- Connects the earth land on a motor's circuit board to its aluminium end bracket.
- Datum: the bracket's pad, z = 0, with the screw axis at x = 0. z points toward the board.
- Board: its land lies at z = 5.7, from x = 6 to 10 mm, and is soldered.
- Screw: M3, coming through a 3.4 mm hole in the bracket from the far side and reaching z = 3. No tool can reach the board side to hold a nut.
- The bracket goes on after soldering. Small errors in the 5.7 mm must not load the solder joint heavily.
- The earth pin that feeds the land is a 1 mm round brass wire; this link must not be the weaker conductor.
- About 90 °C, dry, inside a sealed housing.
- 50,000 a year.

The link must conduct, solder well and give a little, which suits a strip of C260 brass, 0.6 mm thick, stamped and tinned.

- The strap is 3 mm wide. Its 1.8 mm² is more than twice the earth pin's 0.79 mm².
- With no access for a nut, the tag carries the thread itself. Plain sheet would give little more than one turn of M3, so a collar is drawn up to a total of 1.4 mm, nearly three turns.
- A round head, 5.4 mm across, bears on the bracket's pad round the screw.
- Two bends, R0.6 inside, take the strap down 5.7 mm and out to a flat foot that ends at x = 9.5 mm on the land. When the screw draws the head to the pad, the arm flexes and takes up the error in height, so the solder sees less of it.

The part in FreeCAD (millimetres):

```python
"""Earth tag. z = 0 bears on the rear bracket's pad, with the screw on the z axis; the foot, toward +x, lies on the connection board."""

import FreeCAD as App
import Part
from FreeCAD import Vector
import math

PAD_Z = 71.5
RING_BOARD_Z = 64.6
RING_BOARD_T = 1.2
RING_BOARD_REAR = RING_BOARD_Z + RING_BOARD_T
TAG_T, TAG_D, TAG_W, TAG_R, TAG_ARM, TAG_REACH, TAG_COLLAR = 0.6, 5.4, 3, 0.6, 5.8, 9.5, 0.8


def rounded(corners):
    """A face from square corners (x, z, radius)."""
    points = [Vector(x, 0, z) for x, z, radius in corners]
    arcs = []
    for i, (x, z, radius) in enumerate(corners):
        corner = points[i]
        back = (points[i - 1] - corner).normalize() * radius
        ahead = (points[(i + 1) % len(points)] - corner).normalize() * radius
        middle = corner + (back + ahead) * (1 - math.sqrt(0.5))
        arcs.append((corner + back, middle, corner + ahead))
    edges = []
    for i, (start, middle, end) in enumerate(arcs):
        edges.append(Part.LineSegment(arcs[i - 1][2], start).toShape())
        if corners[i][2]:
            edges.append(Part.Arc(start, middle, end).toShape())
    return Part.Face(Part.Wire(edges))


foot, bend = PAD_Z - RING_BOARD_REAR, TAG_R + TAG_T
profile = rounded([(0, 0, 0), (TAG_ARM, 0, bend), (TAG_ARM, foot - TAG_T, TAG_R), (TAG_REACH, foot - TAG_T, 0), (TAG_REACH, foot, 0),
                   (TAG_ARM - TAG_T, foot, bend), (TAG_ARM - TAG_T, TAG_T, TAG_R), (0, TAG_T, 0)])
profile.translate(Vector(0, -TAG_W / 2, 0))
tag = profile.extrude(Vector(0, TAG_W, 0))
tag = tag.fuse(Part.makeCylinder(TAG_D / 2, TAG_T))
tag = tag.fuse(Part.makeCylinder((3 + TAG_T) / 2, TAG_T + TAG_COLLAR))
tag = tag.cut(Part.makeCylinder(3 / 2, TAG_T + TAG_COLLAR + 2, Vector(0, 0, -1)))

result = tag.removeSplitter()
Part.show(result)
```
